Turning the handle on a freeze dryer's door swings a pawl behind the cabinet's front, and this part joins the two. Taking the door's outer face as datum, it turns in a bush with a 10 mm bore that reaches from 6 mm in front to 35.4 mm behind; the handle starts 6.7 mm in front, has a blind hole that narrows from 10.4 to 10.0 mm over 20.5 mm, and is held by a 3 mm cross pin 15.7 mm in front, while a wave washer pushes it outward with about 24 N. The pawl is 3 mm thick, with its front face 52.9 mm behind, has an 8.2 mm hole with a flat 3.1 mm from the axis, parallel to the cross pin, and sits between two M8 nuts 4 mm thick, by which it must be adjustable. Hands apply up to 0.6 N m, wiping wets it, and 300 a year are wanted.

The shaft carries little torque but has to place the pawl exactly. It is turned from stainless 304, which stands wiping without a coating that would wear off in the bush.

The front part is 9.94 mm across, a running fit in the 10 mm bore, and enters the handle by 14 mm. A 3 mm cross hole takes the pin. Behind the bush a collar 14 mm across and 3 mm thick bears on the bush's end. It holds handle and shaft in place against the wave washer's push.

The M8 thread is 21 mm long. Pawl and nuts take up 11 mm of it, which leaves 5 mm of adjustment each way. A flat milled 3 mm from the axis runs along the whole thread, so the pawl is driven at any setting.

At the thread's root the torque gives about 16 x 600 / (π x 6.5³) = 11 MPa, so the joints set the sizes, not strength.

The model, in build123d:

```python
"""Latch shaft."""

from build123d import *

SHEET = 1.5
PLATE = 6
DOOR_T = 25.4
DOOR_IN = -20
DOOR_OUT = DOOR_IN - DOOR_T
HUB = 6.7
PAWL_Y = SHEET + PLATE - DOOR_OUT
SHAFT_THREAD = 21
SHAFT_FLAT = 3
CROSS_PIN = 9
RIGHT = (1, 0, 0)
UP = (0, 0, 1)
STANDING, CUT = (Align.CENTER, Align.CENTER, Align.MIN), Mode.SUBTRACT


def seat(point, axis=UP):
    return Plane(point, z_dir=axis).location


def block(xs, ys, zs, mode=Mode.ADD):
    with Locations((sum(xs) / 2, sum(ys) / 2, sum(zs) / 2)):
        Box(xs[1] - xs[0], ys[1] - ys[0], zs[1] - zs[0], mode=mode)


def rounds(points, axis, d, length, mode=Mode.ADD):
    with Locations(*[seat(point, axis) for point in points]):
        Cylinder(d / 2, length, align=STANDING, mode=mode)


def holes(points, axis, d, depth):
    rounds(points, axis, d, depth, CUT)


def turned(profile):
    with BuildPart() as body:
        with BuildSketch(Plane.XZ):
            Polygon(*profile, align=None)
        revolve(axis=Axis.Z)
    return body.part


COLLAR = -DOOR_T - 10.1
SHAFT_TIP = -PAWL_Y - 12
LATCH_SHAFT = [(0, SHAFT_TIP), (3.2, SHAFT_TIP), (4, SHAFT_TIP + 0.8), (4, COLLAR - 3), (7, COLLAR - 3), (7, COLLAR), (4.97, COLLAR), (4.97, HUB + 13.5), (4.47, HUB + 14), (0, HUB + 14)]

with BuildPart() as shaft:
    add(turned(LATCH_SHAFT))
    block((-5, 5), (SHAFT_FLAT, 5), (SHAFT_TIP, SHAFT_TIP + SHAFT_THREAD + 1), CUT)
    holes([(-5, 0, HUB + CROSS_PIN)], RIGHT, 3, 10)

result = shaft.part
```
